- Large gear of the last reduction in a robot's track, 60 a year.
- It meshes with a hardened pinion of module 1.5, 37 teeth, 20° and 10.5 mm width, at 72 mm between centres.
- It sits on a 14 mm shaft between a 17 mm shoulder and a loose ring, 13 mm apart, with a 5 x 5 x 12 key that stands 2 mm out of the shaft. The pinion's outer face is level with the ring.
- Output 8.7 N m, 10.9 at peaks, at 31 rpm, in both directions.
- Runs in grease; some damp can't be ruled out. Weight matters, since people lift the robot.

The centres settle the teeth: 2 x 72 / 1.5 - 37 = 59, on a pitch circle of 88.5 mm. At the peak the tooth load is 10.9 / 0.04425 = 246 N. A face of 9 mm keeps root stress near 45 MPa, and being narrower than the pinion it stays in full mesh even if it sits up to 1.5 mm nearer the shoulder's side.

The gap on the shaft is 13 mm, so a hub of 26 mm diameter adds the other 4 mm. The key then bears along its whole length, and 3.7 mm of metal remains over the keyway, which is 2.3 mm deep.

Six holes of 24 mm lighten the disc. They leave 3 mm spokes and a rim of about 3.4 mm under the teeth, enough for this load.

I choose 420 stainless: it hardens to match the pinion and resists damp better than plain gear steel. The teeth are hobbed and the keyway broached while the steel is soft; the bore is ground after hardening.

CAD program (build123d, mm):

```python
"""Track wheel."""

import math
from build123d import *

LEAD = 0.5
MODULE = 1.5
WHEEL_Z = 59
BACKLASH = 0.08
WHEEL_W = 9
WHEEL_HUB = (26, 4)
WHEEL_HOLES = (6, 24, 27)
SEAT_D = 14
KEY = 5
HUB_KEYWAY = 2.3


def polar(r, angle):
    return r * math.cos(math.radians(angle)), r * math.sin(math.radians(angle))


UP, DOWN = (Align.CENTER, Align.CENTER, Align.MIN), (Align.CENTER, Align.CENTER, Align.MAX)
FLIP = Rot(180, 0, 0)


def bore(d, depth):
    Cylinder(d / 2, depth, align=DOWN, mode=Mode.SUBTRACT)


def seat(d, depth, lead=LEAD):
    """A bore with a lead-in."""
    bore(d, depth)
    Cone(d / 2, d / 2 + lead, lead, align=DOWN, mode=Mode.SUBTRACT)


def back(spots, z):
    return Locations(*[Pos(x, y, z) * FLIP for x, y in spots])


MIDDLE = [(0, 0)]


def flank(module, teeth, r):
    """Half the angle, in degrees, that an involute tooth of 20 degrees takes up at radius r."""
    involute = lambda angle: math.tan(angle) - angle
    base = module * teeth / 2 * math.cos(math.radians(20))
    return math.degrees((math.pi / 2 - BACKLASH) / teeth + involute(math.radians(20)) - involute(math.acos(min(base / r, 1))))


def gear_outline(module, teeth):
    """A spur gear with a tooth on +x."""
    pitch = module * teeth / 2
    root, tip = pitch - 1.25 * module, pitch + module
    start = max(root, pitch * math.cos(math.radians(20)))
    with BuildSketch() as outline:
        with BuildLine():
            for i in range(teeth):
                mid = 360 * i / teeth
                for side in (-1, 1):
                    ThreePointArc(*[polar(r, mid + side * flank(module, teeth, r)) for r in (start, (start + tip) / 2, tip)])
                    if start > root:
                        Line(*[polar(r, mid + side * flank(module, teeth, r)) for r in (root, start)])
                top, foot = flank(module, teeth, tip), flank(module, teeth, root)
                Line(polar(tip, mid - top), polar(tip, mid + top))
                Line(polar(root, mid + foot), polar(root, mid + 360 / teeth - foot))
        make_face()
    return outline.sketch


def keyed_bore(length, d=SEAT_D, key=KEY, depth=HUB_KEYWAY, mouth=0):
    """The bore of a hub that stands on z = 0, with its keyway on +x."""
    with back(MIDDLE, mouth):
        seat(d, length)
    Box(d / 2 + depth, key, length, align=(Align.MIN, Align.CENTER, Align.MIN), mode=Mode.SUBTRACT)


with BuildPart() as wheel:
    extrude(gear_outline(MODULE, WHEEL_Z), WHEEL_W)
    Cylinder(WHEEL_HUB[0] / 2, WHEEL_W + WHEEL_HUB[1], align=UP)
    keyed_bore(WHEEL_W + WHEEL_HUB[1])
    with PolarLocations(WHEEL_HOLES[2], WHEEL_HOLES[0], 30):
        Cylinder(WHEEL_HOLES[1] / 2, WHEEL_W, align=UP, mode=Mode.SUBTRACT)

result = wheel.part
```
